Walkway plate along the port side of an open workboat, which also seats one foot of the sensor mast. X aft from the bow, Y outboard, Z up from the keel, in mm.

- Runs from a bulkhead at X 962 down onto the main deck, top at Z 580, before X 4300.
- Outer edge: the gunwale's inner face, 50 inboard of a fair line with corners at X/Y 710/658, 1040/814, 1430/906, 1920/943, 2680/946, 3400/926, 3760/913, 4210/890 and 5170/861.
- Inner edge: on a coaming along a fair line from X/Y 900/450, with rounded corners at 1500/700 and 2100/740, then straight aft at Y 740.
- Mast foot: centred on X 3137, Y 820, Z 856, 360 x 100, falling 4.5° aft. Four M10 bolts on 328 x 64; two 28 mm cable ways lie 132 ahead of and behind the centre.
- The foot brings 0.6 kN down and 0.5 kNm fore and aft; a backing plate lies underneath.
- Hands and lines meet the inner edge.
- 25 a year.

One plate has to fall from the bow to the main deck and still offer the mast a true seat. I draw it as a single rolled strip of 4 mm 5052-H32 that bends only about lines across the boat. From about X 2020 to 3340 it is straight at the mast's own 4.5°, so the foot lies flat without packing. Behind that it drops at 25° and levels out through a 60 radius onto the deck, with its toe lapped on for welding.

The foot's moment makes 500 / 0.328 = 1.5 kN in each pair of bolts. The backing plate takes that, so the deck needs only 11 mm clearance holes and the two cable ways.

The inner edge overhangs the coaming by 12. That gives the weld beneath a ledge, and it is the edge people grip, so its corners are broken by 0.4. The blank is laser-cut, then formed; the edge is dressed by hand.

CAD program (FreeCAD, mm):

```python
"""Port side deck. X runs aft from the bow and Z up from the keel; port is -Y, so the brief's outboard Y comes out negative here."""

import math
import FreeCAD as App
import Part
from FreeCAD import Vector

SEAM = 0.15
SIDES = (-1, 1)
UP = Vector(0, 0, 1)
TO_STARBOARD = Vector(0, 1, 0)
CLEAR = {3: 3.4, 4: 4.5, 5: 5.5, 6: 6.6, 8: 9, 10: 11, 12: 13, 14: 15.5}  # clearance holes
EDGE_BREAK = 0.4  # on the cut edges that a hand or a line meets


def corners(x, y, centre=(0, 0)):
    return [(centre[0] + a * x, centre[1] + b * y) for a in SIDES for b in SIDES]


def steps(first, last, count):
    return [first + (last - first) * k / count for k in range(count + 1)]


SHEER = [(5170, 861, 476), (4210, 890, 476), (3760, 913, 686), (3400, 926, 727), (2680, 946, 786), (1920, 943, 841), (1430, 906, 865), (1040, 814, 879),
         (710, 658, 882), (420, 433, 882), (130, 52, 880)]
SHEER_HOLLOW = 450  # radius where the gunwale levels out into the platform
STEP = (4225, 125)
TRANSOM_X = STEP[0]
FRAME_T = 4
DECK_T = 4
FRAME_PITCH = 435
STATIONS = [TRANSOM_X - 4 - FRAME_PITCH * k for k in range(6, 0, -1)]
BULKHEADS = (960, STATIONS[0], STATIONS[3])
DECK_Z = 580
COAMING = [(900, 450), (1500, 700), (2100, 740), (4400, 740)]
SIDE_DECK_LIP = 12  # inboard of the coaming
GUNWALE_IN = 50
GUNWALE_H = 110
RAIL_D = 20
CABLE_WAY = 28
MAST_LEAN = 4.5
MAST = App.Placement(Vector(3137, 0, 856), App.Rotation(Vector(0, 1, 0), MAST_LEAN))
ARCH_X = 132
FOOT_Y = 820
FOOT_BOLTS = corners(164, 32)


def rounded_path(points, radii=None, flat=8):
    """Straights and arcs through corner points, as (start, heading, length, axis, radius). Without a radius a corner is rounded as far as its neighbours allow."""
    points = [Vector(p) for p in points]
    runs, here = [], points[0]
    for k, (a, b, c) in enumerate(zip(points, points[1:], points[2:])):
        into, out = (b - a).normalize(), (c - b).normalize()
        angle, given = into.getAngle(out), radii[k] if radii else None
        reach = given * math.tan(angle / 2) if given else (min((b - a).Length, (c - b).Length) - flat) / 2
        radius, start = reach / math.tan(angle / 2), b - into * reach
        runs += [(here, into, (start - here).Length, None, 0), (start, into, radius * angle, into.cross(out).normalize(), radius)]
        here = b + out * reach
    return runs + [(here, (points[-1] - here).normalize(), (points[-1] - here).Length, None, 0)]


def turned(vector, axis, angle):
    return vector * math.cos(angle) + axis.cross(vector) * math.sin(angle) + axis * (axis.dot(vector) * (1 - math.cos(angle)))


def station(runs, distance, across=Vector(0, 0, 0)):
    """Point, heading and the untwisted cross direction at a distance along a path."""
    for k, (start, heading, length, axis, radius) in enumerate(runs):
        if distance <= length or k == len(runs) - 1:
            if not radius:
                return start + heading * distance, heading, across
            arm, angle = heading.cross(axis) * radius, distance / radius
            return start - arm + turned(arm, axis, angle), turned(heading, axis, angle), turned(across, axis, angle)
        distance, across = distance - length, turned(across, axis, length / radius) if radius else across


def path_length(runs):
    return sum(run[2] for run in runs)


def root(function, low, high):
    """Where a function passes zero between two values."""
    rising = function(high) > function(low)
    for _ in range(40):
        middle = (low + high) / 2
        low, high = (low, middle) if (function(middle) > 0) == rising else (middle, high)
    return middle


def on_mast(x, y, z):
    return MAST.multVec(Vector(x, y, z))


COAMING_RUNS = rounded_path([(x, y, 0) for x, y in COAMING])
COAMING_ACROSS = COAMING_RUNS[0][1].cross(UP).normalize()
SIDE_DECK_DROP = [(3789, 0, 787), (4232, 0, DECK_Z)]
SIDE_DECK_RUNS = rounded_path([(900, 0, 986), (1430, 0, 970), on_mast(-1220, 0, -DECK_T), on_mast(275, 0, -DECK_T), *SIDE_DECK_DROP, (4400, 0, DECK_Z)],
                              [12000, 6000, 4000, 1180, 60])
SHEER_RUNS = rounded_path(SHEER, [SHEER_HOLLOW] + [None] * (len(SHEER) - 3), 1.6 * RAIL_D)
SHEER_ACROSS = UP.cross(SHEER_RUNS[0][1]).normalize()


def offset_point(runs, first_across, x, inboard, up=0):
    """The point at x on a line that runs inboard of a path and above it."""
    def at(distance):
        point, heading, across = station(runs, distance, first_across)
        return point + across * inboard + heading.cross(across) * up

    return at(root(lambda s: at(s).x - x, -100, path_length(runs) + 200))


def gunwale_line(first_x, last_x, count):
    """The plan of the gunwale's inner face, where the decks meet it."""
    return [Vector(x, offset_point(SHEER_RUNS, SHEER_ACROSS, x, GUNWALE_IN + SEAM, GUNWALE_H - DECK_T).y, 0)
            for x in steps(first_x, last_x, count)]


def fair_curve(points, parameters=None):
    curve = Part.BSplineCurve()
    if parameters:
        curve.interpolate(Points=points, Parameters=parameters)
    else:
        curve.interpolate(points)
    return curve


def plan_at(curve, x):
    """Y and slope of a plan curve at x."""
    t = root(lambda t: curve.value(t).x - x, curve.FirstParameter, curve.LastParameter)
    point, way = curve.getD1(t)
    return point.y, way.y / way.x


def ruled_face(a, b):
    """The face between two curves that share their knots."""
    surface = Part.BSplineSurface()
    surface.buildFromPolesMultsKnots([a.getPoles(), b.getPoles()], [2, 2], a.getMultiplicities(), [0.0, 1.0], a.getKnots(),
                                     False, False, 1, a.Degree)
    return surface.toShape()


def rolled_sheet():
    """The full-width sheet, standing DECK_T above the side deck's lower face."""
    sides = []
    for height in (0, DECK_T):
        edges = []
        for run in SIDE_DECK_RUNS:
            points = []
            for share in (0, 0.5, 1):
                point, heading, _ = station([run], run[2] * share)
                points.append(point + heading.cross(TO_STARBOARD) * height)
            if run[4]:
                edges.append(Part.Arc(*points).toShape())
            else:
                edges.append(Part.LineSegment(points[0], points[2]).toShape())
            if run is SIDE_DECK_RUNS[0]:
                start = points[0]
        sides.append((edges, start, points[2]))
    (lower, lower_start, lower_end), (upper, upper_start, upper_end) = sides
    outline = lower + [Part.LineSegment(lower_end, upper_end).toShape()] + upper[::-1] + [Part.LineSegment(upper_start, lower_start).toShape()]
    return Part.Face(Part.Wire(outline)).extrude(Vector(0, 1200, 0))


def trimmed_space():
    """The space within the deck's square-cut edges, with the inner edges broken."""
    first, last = BULKHEADS[0] + FRAME_T / 2 + 0.05, 4275  # its toe laps onto the deck
    outer_plan = fair_curve(gunwale_line(first, last, 70))
    inner_plan = fair_curve([Vector(x, offset_point(COAMING_RUNS, COAMING_ACROSS, x, SIDE_DECK_LIP).y, 0) for x in steps(last, first, 40)])

    def section(run, distance):
        point, heading, _ = station([run], distance)
        normal = heading.cross(TO_STARBOARD)
        outer = plan_at(outer_plan, point.x)[0]
        inner, slope = plan_at(inner_plan, point.x)
        # the bevels run on past both faces of the sheet
        bevel = inner + 2 * EDGE_BREAK * math.hypot(1, slope * heading.x)
        outline = [(outer, -EDGE_BREAK), (outer, DECK_T + EDGE_BREAK), (bevel, DECK_T + EDGE_BREAK),
                   (inner, DECK_T - EDGE_BREAK), (inner, EDGE_BREAK), (bevel, -EDGE_BREAK)]
        return [point + normal * height + Vector(0, y, 0) for y, height in outline]

    spans = [[0.0, run[2]] for run in SIDE_DECK_RUNS]
    spans[0][0] = (first - SIDE_DECK_RUNS[0][0].x) / SIDE_DECK_RUNS[0][1].x
    spans[-1][1] = (last - SIDE_DECK_RUNS[-1][0].x) / SIDE_DECK_RUNS[-1][1].x

    faces, ends = [], []
    for run, (low, high) in zip(SIDE_DECK_RUNS, spans):
        distances = steps(low, high, 8 + int((high - low) / 20))
        sections = [section(run, distance) for distance in distances]
        curves = [fair_curve(list(points), distances) for points in zip(*sections)]
        faces += [ruled_face(a, b) for a, b in zip(curves, curves[1:] + curves[:1])]
        ends += [sections[0], sections[-1]]
    for points in (ends[0], ends[-1]):
        faces.append(Part.Face(Part.makePolygon(points + points[:1])))
    return Part.Solid(Part.Shell(faces))


def holes(diameter, low, high, points):
    """Drills square to the mast foot."""
    axis = MAST.Rotation.multVec(UP)
    return [Part.makeCylinder(diameter / 2, high - low, on_mast(x, FOOT_Y + y, low), axis) for x, y in points]


deck = rolled_sheet().common(trimmed_space())
for hole in holes(CLEAR[10], -10, 5, FOOT_BOLTS) + holes(CABLE_WAY, -10, 5, [(-ARCH_X, 0), (ARCH_X, 0)]):
    deck = deck.cut(hole)

result = deck.mirror(Vector(0, 0, 0), TO_STARBOARD)
Part.show(result)
```
